A hospital robot carries trolleys on a table that rises out of its low deck. This cover is the deck's skin and must send spills outward, not down the hole.

- Datum: the tail's tip is y = 0, y runs forward, the floor is z = 0.
- Outline, as the covers below: tail arc of radius 350, corners of radius 200, 560 wide from y = 315 on. Those covers end at z = 208; a tower stands from y = 785. A sill, 536 × 20 and 8 high, is bonded to the deck along the tower's foot, from y = 769 on.
- A metal frame supports it at z = 220, to within 13 of the outline.
- The table's skirt, 400 × 502, moves up and down about x = 0, y = 485.
- Two scanner necks, 76 across, pass through at x = ±195, y = 155. They scan at z = 238, which must stay clear. A rubber seal, 96 across and 2 thick, is stretched round each neck and bonded to the deck.
- M6 threads in the frame: x = ±242 at y = 370 and 690, x = ±100 at y = 60. The clamping must not crush the skin.
- 150 a year; wiped daily.

Spills decide the shape. The opening, 408 × 510 mm, leaves 4 mm round the moving skirt and has a raised rim 8 mm high, so liquid on the deck runs to the outer edge. The sill keeps it out of the tower. The rim's top is at z = 232, still 6 mm under the scanners' plane.

A shallow tray with a rim in one piece, 150 times a year, calls for thermoformed ABS. The 4 mm wall lies on the frame and puts the deck at z = 224. The outer walls lean 3° to leave the tool, and the upper edge has a radius of 12, which also keeps the sheet from thinning at a sharp corner. The side towards the tower has no wall. The lower edge stops at z = 208.5, half a millimetre above its neighbours.

The screw holes are 8.2 mm, wide enough for a metal sleeve round each M6 screw, which takes the clamping in place of the plastic. The scanner holes are 79 mm, 1.5 mm clear of the necks all round. The seals close this gap against spills, and lap 8.5 mm onto the deck.

The model, in build123d:

```python
"""Deck cover. Its y runs forward from the tail's tip.

The robot's nose and tower have the same outline as its tail, so sizes named after them hold here too.
SKIRT_Y and the y values in the lists count from the nose's tip, and are turned round by LENGTH - y.
"""

import math
from build123d import *

NOSE_R = 350
NOSE_ANGLE = 30  # half of the tail arc
CORNER_R = 200
SIDE_DRAFT = 3
TOWER_DEPTH = 315
LENGTH = 1100
WALL = 4
SEAM = 1
SIDE_ANGLE = 90 - SIDE_DRAFT
CORNER_X = (NOSE_R - CORNER_R) * math.sin(math.radians(NOSE_ANGLE))
CORNER_Y = NOSE_R - (NOSE_R - CORNER_R) * math.cos(math.radians(NOSE_ANGLE))
HALF = CORNER_X + CORNER_R / math.cos(math.radians(SIDE_DRAFT)) + (TOWER_DEPTH - CORNER_Y) * math.tan(math.radians(SIDE_DRAFT))
BAND_Z = (208, 224)
DECK_Z, DECK_EDGE_R, DECK_DRAFT, DECK_SEAM = BAND_Z[1], 12, 3, 0.5
COAMING, COAMING_LAND, COAMING_R = 8, 4, 4  # the raised rim of the deck's opening
CORNER_VIEW = 60  # the corner arc is drawn through its point at this angle
DECK_UNDER = DECK_Z - WALL
DECK_SCREWS_AT = [(242, 410), (242, 730), (100, 1040)]
DECK_HOLE = 8.2
STOP_PAD_AT = (189, 576)
PILLARS_AT = [(140, 422), (150, 550), (72, 692), (44, 878)]
SKIRT = (400, 502)
SKIRT_Y = 615
SKIRT_GAP = 4
GUIDES_AT = [(130, 390), (75, 655)]
TAIL_SCANNER_AT = (195, 945)
NECK_HOLE = 79
DOWN = (Align.CENTER, Align.CENTER, Align.MAX)
SIDES = (-1, 1)
UPWARD = (0, 0, 1)


def sin(degrees):
    return math.sin(math.radians(degrees))


def cos(degrees):
    return math.cos(math.radians(degrees))


def tan(degrees):
    return math.tan(math.radians(degrees))


def both_sides(points):
    return [(side * x, y) for x, y in points for side in SIDES]


def bore(d, depth):
    """A hole down from each of the builder's locations."""
    Cylinder(d / 2, depth, align=DOWN, mode=Mode.SUBTRACT)


def side_x(y, inset=0):
    """Half the tail's width on its flat sides."""
    return HALF - inset / cos(SIDE_DRAFT) - (TOWER_DEPTH - y) * tan(SIDE_DRAFT)


def on_corner(angle, inset=0):
    return CORNER_X + (CORNER_R - inset) * sin(angle), CORNER_Y - (CORNER_R - inset) * cos(angle)


def plan(inset=0, back=TOWER_DEPTH, z=0, rear_r=0):
    """The tail's outline at height z, set in from the skin and closed at y = back."""
    right = [on_corner(NOSE_ANGLE, inset), on_corner(CORNER_VIEW, inset), on_corner(SIDE_ANGLE, inset), (side_x(back, inset), back)]
    left = [(-x, y) for x, y in right]
    with BuildSketch(Plane.XY.offset(z)) as outline:
        with BuildLine():
            ThreePointArc(left[0], (0, inset), right[0])
            for side in (left, right):
                ThreePointArc(*side[:3])
                Line(*side[2:])
            Line(left[3], right[3])
        make_face()
        if rear_r:
            fillet(outline.vertices().group_by(Axis.Y)[-1], rear_r)
    return outline.sketch


PILLARS, GUIDES, DECK_SCREWS, STOP_PADS = (both_sides(points) for points in (PILLARS_AT, GUIDES_AT, DECK_SCREWS_AT, [STOP_PAD_AT]))
TAIL_SCANNERS = both_sides([TAIL_SCANNER_AT])


def deck_body(wall, below=0, ahead=0):
    """The deck cover's outside, or with a wall the room under it."""
    with BuildPart() as body:
        with BuildSketch(Plane.XY.offset(BAND_Z[0] - below)):
            add(plan(wall))
            with Locations((0, TOWER_DEPTH)):
                Rectangle(2 * side_x(TOWER_DEPTH, wall), LENGTH - 2 * TOWER_DEPTH - SEAM + ahead, align=(Align.CENTER, Align.MIN))
        extrude(amount=DECK_Z - wall - BAND_Z[0] + below, dir=UPWARD)
        draft(body.faces().filter_by(Axis.Z, reverse=True).sort_by(Axis.Y)[:-1], Plane.XY.offset(DECK_UNDER), DECK_DRAFT)
        fillet(body.edges().group_by(Axis.Z)[-1].sort_by(Axis.Y)[:-1], DECK_EDGE_R - wall)
        extrude(deck_opening(COAMING_LAND + COAMING - wall * tan(45 / 2), DECK_Z - wall), COAMING, taper=45)
        fillet(body.faces().filter_by(Plane.XY).sort_by(Axis.Z)[-2].inner_wires()[0].edges(), COAMING_R + wall)
        fillet(body.edges().group_by(Axis.Z)[-1], COAMING_R + WALL - wall)
    return body.part


def deck_opening(grow=0, z=DECK_Z + COAMING):
    with BuildSketch(Plane((0, LENGTH - SKIRT_Y, z))) as outline:
        RectangleRounded(*[span + 2 * (SKIRT_GAP + grow) for span in SKIRT], 11 + grow)
    return outline.sketch


with BuildPart() as cover:
    add(deck_body(0))
    add(deck_body(WALL, 1, 1), mode=Mode.SUBTRACT)
    split(bisect_by=Plane.XY.offset(BAND_Z[0] + DECK_SEAM))
    extrude(deck_opening(), -WALL, mode=Mode.SUBTRACT)
    with Locations(*[(x, LENGTH - y, DECK_Z) for x, y in DECK_SCREWS]):
        bore(DECK_HOLE, WALL)
    with Locations(*[(x, LENGTH - y, DECK_Z) for x, y in TAIL_SCANNERS]):
        bore(NECK_HOLE, WALL)

result = cover.part
```
